- Joins two drives in a robot's upper arm: one turns the arm about its length, the other bends the elbow.
- Both drives are 58 mm in diameter and 48 long from the output face, with a 44 mm nose, four M3 screws on a 51.5 mm circle and 3 mm dowels. They are mounted 1 mm behind that face. Peak torque is 40 N m each.
- Datum: the shoulder's centre, z up, y rearward.
- Yaw drive: on the z axis, output upward at z −60. It must come out to the rear with the frame in place.
- Elbow drive: parallel to x, at y −14, z −260, output at x 24.
- Above z −135 the frame turns inside covers of 42 mm radius.
- A 2.5 mm cable runs from the yaw drive's back to the elbow.
- Two half covers are clamped on by screws along x.
- The shoulder can load it with 60 N m. 1,000 a year.

The yaw drive fills the arm's width, so the load has to pass round it. A closed cage does that: a 5 mm seat ring, two pillars 5.3 by 22 mm, and a 10 mm floor, milled in one with the rest from 7075-T6. Its corners reach √(38.5² + 11²) = 40 mm, inside the 42 allowed.

At 40 N m of twist each pillar takes 40 / 0.072 = 560 N sideways. Over its 59 mm that bends it with about 39 MPa. The shoulder's 60 N m, bending both pillars fore and aft, gives 70.

The window is 66.4 mm wide and leaves 17 mm below the drive, so the drive drops out of its seat and leaves to the rear. An 8 mm hole in the floor passes the cable.

Below, a beam of 24 by 22 mm runs to the elbow drive's seat. It ends in a saddle round that drive, so the 5 mm seat doesn't carry the arm on its edge alone. Two holes through the beam take the cover screws.

CAD program (OpenSCAD, mm):

```openscad
// Upper arm frame. The cage round the yaw drive, the beam, and the elbow drive's seat, on which the beam ends in a saddle.

$fn = 96;
eps = 0.01;

UPPER_ARM = 260;
ELBOW_AHEAD = 14;
LEAD_IN = 0.5;
GAP = 1;
PIN_PLAY = 0.07;  // on the diameter, round the reducer's pins where a pilot does the centring

// Drive "D"
drive_d = 58;
nose = 44;
seat_depth = 5;
mount = 3;
mounts = 4;
mount_circle = 51.5;
dowel = 3;
mount_clear = 3.4;

ARM_YAW_FACE = -60;
ELBOW_FACE = 24;
ARM_BEAM = 11;
ELBOW_AT = [0, -ELBOW_AHEAD, -UPPER_ARM];
ARM_POSTS = [[ELBOW_AHEAD, 66], [ELBOW_AHEAD, 96]];  // from the elbow
ARM_PILLAR = [33.2, 38.5];
ARM_FLOOR = [-135, -125];
ARM_CABLE = [-16, 0];
SADDLE = [12, 16];  // the saddle ends so far ahead of and above the elbow

top = ARM_YAW_FACE - GAP;
out = ELBOW_FACE - GAP;
inner = 1;
y = ELBOW_AT[1];
z = ELBOW_AT[2];
window = ARM_PILLAR[0];
outer = ARM_PILLAR[1];
under = ARM_FLOOR[0];
floor_top = ARM_FLOOR[1];
window_r = 4.2;

plate = [
    [y, z, 30],
    [ARM_BEAM + 7, -229, -7],
    [ARM_BEAM, -212],
    [-ARM_BEAM, -212],
    [-ARM_BEAM - 7, -220, -7]
];

cage = [
    [-outer, top],
    [-outer, under],
    [-inner - 7, under - 7, -7],
    [-inner, -212 - eps],
    [out, -212 - eps],
    [out + 7, -154, -7],
    [outer, under],
    [outer, top]
];

function radius(c) = len(c) > 2 ? c[2] : 0;

// The direction from a circle's centre to where the belt leaves it for the next one.
function leaving(a, b) =
    let (u = b[0] - a[0], v = b[1] - a[1])
    atan2(v, u) + asin((radius(a) - radius(b)) / norm([u, v])) - 90;

// The outline of a belt laid anticlockwise round circles [u, v, radius]; it leaves a negative one outside, and a bare point is a sharp corner.
function belt(circles) =
    let (n = len(circles))
    [for (i = [0 : n - 1])
        let (
            c = circles[i],
            r = radius(c),
            first = leaving(circles[(i + n - 1) % n], c),
            last = leaving(c, circles[(i + 1) % n]),
            turn = sign(r) * (((sign(r) * (last - first)) % 360 + 360) % 360),
            steps = ceil(abs(turn) * $fn / 360)
        )
        for (k = [0 : steps])
            let (a = first + turn * k / max(steps, 1))
            [c[0] + r * cos(a), c[1] + r * sin(a)]
    ];

module along_x(circles, x0, x1) {
    translate([x0, 0, 0])
        rotate([90, 0, 90])
            linear_extrude(x1 - x0)
                polygon(belt(circles));
}

// Clearance hole for an ISO 10642 head, down from z = 0.
module countersunk(screw, d, depth) {
    head = 2.24 * screw;
    sink = (head - d) / 2;
    translate([0, 0, -depth - eps])
        cylinder(h = depth + 2 * eps, d = d);
    translate([0, 0, -sink])
        cylinder(h = sink + eps, d1 = d, d2 = head + 2 * eps);
}

// Where a drive is bolted in: the bore for its nose, its two dowels, and its screws.
module seat() {
    translate([0, 0, -seat_depth - eps]) {
        cylinder(h = seat_depth + 2 * eps, d = nose);
        // The chamfer at the mouth of the bore, on the side from which the drive comes.
        cylinder(h = LEAD_IN + 0.1 + eps, d1 = nose + 2 * LEAD_IN + 2 * eps, d2 = nose - 0.2);
        for (side = [-1, 1])
            translate([side * mount_circle / 2, 0, 0])
                cylinder(h = seat_depth + 2 * eps, d = dowel + PIN_PLAY);
    }
    for (k = [0 : mounts - 1])
        rotate([0, 0, (k + 0.5) * 360 / mounts])
            translate([mount_circle / 2, 0, 0])
                countersunk(mount, mount_clear, seat_depth);
}

module yaw_plate() {
    translate([0, 0, top - seat_depth])
        linear_extrude(seat_depth)
            hull() {
                circle(r = 30);
                square([2 * outer, 2 * ARM_BEAM], center = true);
            }
}

module cage_and_beam() {
    rotate([90, 0, 0])
        linear_extrude(2 * ARM_BEAM, center = true)
            difference() {
                polygon(belt(cage));
                offset(r = window_r)
                    translate([-window + window_r, floor_top + window_r])
                        square([2 * (window - window_r), top - seat_depth - floor_top - 2 * window_r]);
            }
}

module saddle() {
    intersection() {
        along_x(plate, -inner, out);
        translate([-inner - 1, y - SADDLE[0], z + SADDLE[1]])
            cube([out + inner + 2, 30 - y + SADDLE[0], -212 - z - SADDLE[1] + 1]);
    }
}

difference() {
    union() {
        yaw_plate();
        cage_and_beam();
        along_x(plate, out - seat_depth, out);
        saddle();
    }

    // room for the elbow drive
    translate([out - seat_depth, y, z])
        rotate([0, -90, 0])
            cylinder(h = out - seat_depth + inner + eps, r = drive_d / 2 + 0.5);

    // cable
    translate([ARM_CABLE[0], ARM_CABLE[1], under - eps])
        cylinder(h = floor_top - under + 2 * eps, d = 8);

    translate([0, 0, top])
        seat();
    translate([out, y, z])
        rotate([90, 0, 90])
            seat();

    // posts
    for (spot = ARM_POSTS)
        translate([-inner - eps, y + spot[0], z + spot[1]])
            rotate([0, 90, 0])
                cylinder(h = out + inner + 2 * eps, d = 3.2);
}
```
